- Job: one of four bottom rails that tie the legs of a robot's welded stand together. Two opposite rails also carry a tray with a transformer.
- Legs: 90 mm square, with 450 mm clear between their facing sides. The rail runs from leg to leg.
- Datum: the top of the foot plates at the legs. The rail rests there, and the tray's underside lies 70 mm above it.
- Tray: held by two M5 screws on the rail's centreline, 108 mm to each side of its middle.
- Load: half of an 80 kg transformer and a 12 kg tray, about 450 N a rail.
- Joined to the legs all round, so that nothing can seep in at the ends.
- Dry hall with some splashing; painted with the stand.
- Needed: 240 a year.

Each rail is a plain length of rectangular S235 tube, 90 x 70 x 5 mm, sawn square to 450 mm. The 90 mm width matches the legs, so the side faces run flush. The 70 mm height fills the space between foot plate and tray.

Strength does not decide the wall. With 225 N at each screw, 117 mm from the end, bending is 26 N m on a section of 30,800 mm³, under 1 MPa. The 5 mm wall is there for sound welds and for the M5 threads, which get about six turns in it without a nut inside a closed tube.

The two threaded holes sit at ±108 mm in the top face. All four rails have them, so there is one part to stock. On all four they let air out while the ends are welded shut. But on the two rails without a tray they then stay open, and as the stand is drawn they face up, so splashes run in and rust the tube from inside. Those two rails must be welded in upside down, with their holes toward the floor, where they lie clear of the foot plates and let water out.

The part in CadQuery (millimetres):

```python
"""Low rail, as it lies under the tray; origin in its middle, x along it, z up. The top of the foot plates is at z = -35."""

import cadquery as cq

LEG, TUBE_WALL, TUBE_R, LOW_RAIL_H = 90, 5, 8, 70
RAIL_L = 450
TRAY_SCREW_X = 108
TRAY_SCREW_D = 5


def box_tube(width, height, length):
    outside = cq.Workplane("XY").box(length, width, height).edges("|X").fillet(TUBE_R)
    inside = (
        cq.Workplane("XY")
        .box(length, width - 2 * TUBE_WALL, height - 2 * TUBE_WALL)
        .edges("|X")
        .fillet(TUBE_R - TUBE_WALL)
    )
    return outside.cut(inside)


rail = box_tube(LEG, LOW_RAIL_H, RAIL_L)

# for the tray; the two rails without one must be welded in with these toward the floor, as vents and drains
rail = (
    rail.faces(">Z")
    .workplane(origin=(0, 0, 0))
    .pushPoints([(TRAY_SCREW_X, 0), (-TRAY_SCREW_X, 0)])
    .hole(TRAY_SCREW_D, TUBE_WALL + 2)
)

result = rail
```
